The last shaft of a cheap toy gearbox carries a wheel on each end and takes its drive from an 11-tooth, module 0.5 pinion, shifted by +0.3, on a parallel axis 12 mm away. Levels run from the middle of the shaft: interchangeable wheels require 5.4 mm ends with 3.6 mm flats 7.9 mm long, 37.6 mm tip to tip, with a 1.9 mm hole in each; bearings of 5.6 mm at ±9.4 mm widen inward by 1° a side to 8.2 mm bosses ending at −1.1 and 6.1 mm, a loose gear, its 7 mm bore widening upward by 0.6° a side, sits between −1 and 4.5 mm, and the driving pinion spans 4.4 to 7.2 mm. One wheel may take 25 N at 27.65 mm, torque reaches 0.11 N m, rooms may be damp, and we build 500,000 a year.

Gear and shaft are one acetal moulding, which saves a press joint and keeps its strength in damp air. The 12 mm centres call for 37 teeth, shifted by −0.3.

Bending is worst at the root of the flats: 25 × 16.75 = 419 N mm on about 9.7 mm³ gives 43 MPa, against a yield of about 65 MPa. The flats therefore run out in a 1.5 mm radius. The 43 MPa should do for a short standing load; a lasting one has still to be tested. It is too much for one wheel running, where the stress reverses every turn.

The gear is dished, so the bearing boss can reach inside it to a 7.2 mm collar. On the other side a 6.9 mm step carries the loose gear, and its end takes side thrust to the other boss. Journals and bore are drafted for the mould, and the bore is cored from both ends.

The model, in build123d:

```python
"""Output shaft. Output gear and hollow double-ended shaft in one piece; the flats face along y."""

import math
from build123d import *

DRAFT, PIN_DRAFT = 1, 0.6  # journals; bore and the loose gear's step
CASE_THICK = 18.8
CASE_FACE = CASE_THICK / 2
LEAD_IN = 0.3
ROOT_RADIUS = 0.3
MODULE = 0.5
PRESSURE_ANGLE = 20
BACKLASH = 0.08
SHIFT = 0.3
WHEEL_TEETH = 37
END_PLAY = 0.1  # at each thrust face
SECOND_FOOT = -1
SECOND_TOP = 4.5
OUTPUT_FOOT, OUTPUT_FACE, OUTPUT_WEB = SECOND_TOP + 2 * END_PLAY, 2.5, 1.2
DISH_D, DISH_DRAFT, COLLAR_D = 14, 10, 7.2  # the cover's bearing reaches into the dished output gear, down to its collar
COLLAR_TOP = OUTPUT_FOOT + OUTPUT_WEB + END_PLAY
JOURNAL_D = 5.5  # at the case's faces
SEAT_D = 6.9  # the second gear runs on this step of the shaft, whose end takes the wheels' side thrust past it to the housing
SHAFT_D, SHAFT_FLATS, SHAFT_SPAN, FLAT_LENGTH, SHAFT_BORE = 5.4, 3.6, 37.6, 7.9, 1.9  # TT gear motor shaft
SHOULDER = SHAFT_SPAN / 2 - FLAT_LENGTH
RUN_OUT, TIP_LEAD = 1.5, 1.3  # radius at the root of the flats; length of the lead-in at each tip


def tan(degrees):
    return math.tan(math.radians(degrees))


def polar(radius, angle):
    return radius * math.cos(angle), radius * math.sin(angle)


def post(diameter, foot, top, draft=0):
    """A round on the z axis, with its diameter at foot, which narrows toward top."""
    with BuildPart() as round_post:
        with BuildSketch(Plane.XY.offset(foot)):
            Circle(diameter / 2)
        extrude(amount=top - foot, taper=draft)
    return round_post.part


def spur_outline(teeth, shift=0, tip_d=None):
    """Involute teeth with round roots, the first one on +x."""
    alpha, pitch_r = math.radians(PRESSURE_ANGLE), MODULE * teeth / 2
    base_r, root_r = pitch_r * math.cos(alpha), pitch_r - MODULE * (1.25 - shift)
    tip_r = tip_d / 2 if tip_d else pitch_r + MODULE * (1 + shift)
    start_r = max(base_r, root_r + 0.3 * MODULE)
    thickness = MODULE * (math.pi / 2 + 2 * shift * math.tan(alpha)) - BACKLASH / 2

    def half_angle(r):
        roll = math.acos(min(base_r / r, 1))
        return thickness / (2 * pitch_r) + math.tan(alpha) - alpha - math.tan(roll) + roll

    radii, pitch = [start_r + (tip_r - start_r) * f for f in (0, 0.45, 1)], 2 * math.pi / teeth
    with BuildSketch() as outline:
        with BuildLine():
            for middle in (k * pitch for k in range(teeth)):
                rising = [polar(r, middle - half_angle(r)) for r in radii]
                falling = [polar(r, middle + half_angle(r)) for r in reversed(radii)]
                ThreePointArc(rising)
                ThreePointArc(rising[-1], polar(tip_r, middle), falling[0])
                ThreePointArc(falling)
                ThreePointArc(falling[-1], polar(root_r, middle + pitch / 2), polar(start_r, middle + pitch - half_angle(start_r)))
        make_face()
    return outline.sketch


def spur(teeth, foot, top, shift=0, tip_d=None):
    with BuildPart() as wheel:
        with BuildSketch(Plane.XY.offset(foot)):
            add(spur_outline(teeth, shift, tip_d))
        extrude(amount=top - foot)
    return wheel.part


def output_gear():
    """The wheel on the output shaft, dished toward the cover."""
    web_top = OUTPUT_FOOT + OUTPUT_WEB
    with BuildPart() as wheel:
        add(spur(WHEEL_TEETH, OUTPUT_FOOT, OUTPUT_FOOT + OUTPUT_FACE, -SHIFT))
        with BuildPart(mode=Mode.SUBTRACT) as hollow:
            add(post(DISH_D, OUTPUT_FOOT + OUTPUT_FACE, web_top, DISH_DRAFT))
            fillet(hollow.edges().sort_by(Axis.Z)[0], 2 * ROOT_RADIUS)
        add(post(COLLAR_D, web_top, COLLAR_TOP))
    return wheel.part


stub = [(0, SHAFT_SPAN / 2), (SHAFT_D / 2, SHAFT_SPAN / 2), (SHAFT_D / 2, SHOULDER), (JOURNAL_D / 2, CASE_FACE)]
journals = [(JOURNAL_D / 2 + (CASE_FACE - abs(z)) * tan(DRAFT), z) for z in (OUTPUT_FOOT, SECOND_FOOT)]
with BuildPart() as shaft:
    with BuildSketch(Plane.XZ):
        with BuildLine():
            Polyline(*stub, *journals, *[(r, -z) for r, z in reversed(stub)], close=True)
        make_face()
    revolve(axis=Axis.Z)
    with BuildSketch(Plane.YZ):  # the flats run out in a wide radius, where the wheel's load bends the shaft most
        with GridLocations(SHAFT_FLATS + SHAFT_D, SHAFT_SPAN, 2, 2):
            RectangleRounded(SHAFT_D, 2 * (FLAT_LENGTH + RUN_OUT), RUN_OUT)
    extrude(amount=SHAFT_D, both=True, mode=Mode.SUBTRACT)
    for end in (0, -1):
        tip = shaft.faces().sort_by(Axis.Z)[end]
        chamfer(tip.edges(), LEAD_IN, TIP_LEAD, reference=tip)
    add(post(SEAT_D, SECOND_FOOT, OUTPUT_FOOT, -PIN_DRAFT))
    add(output_gear())
    for side in (1, -1):
        add(post(SHAFT_BORE, side * SHAFT_SPAN / 2, 0, PIN_DRAFT), mode=Mode.SUBTRACT)

result = shaft.part
```
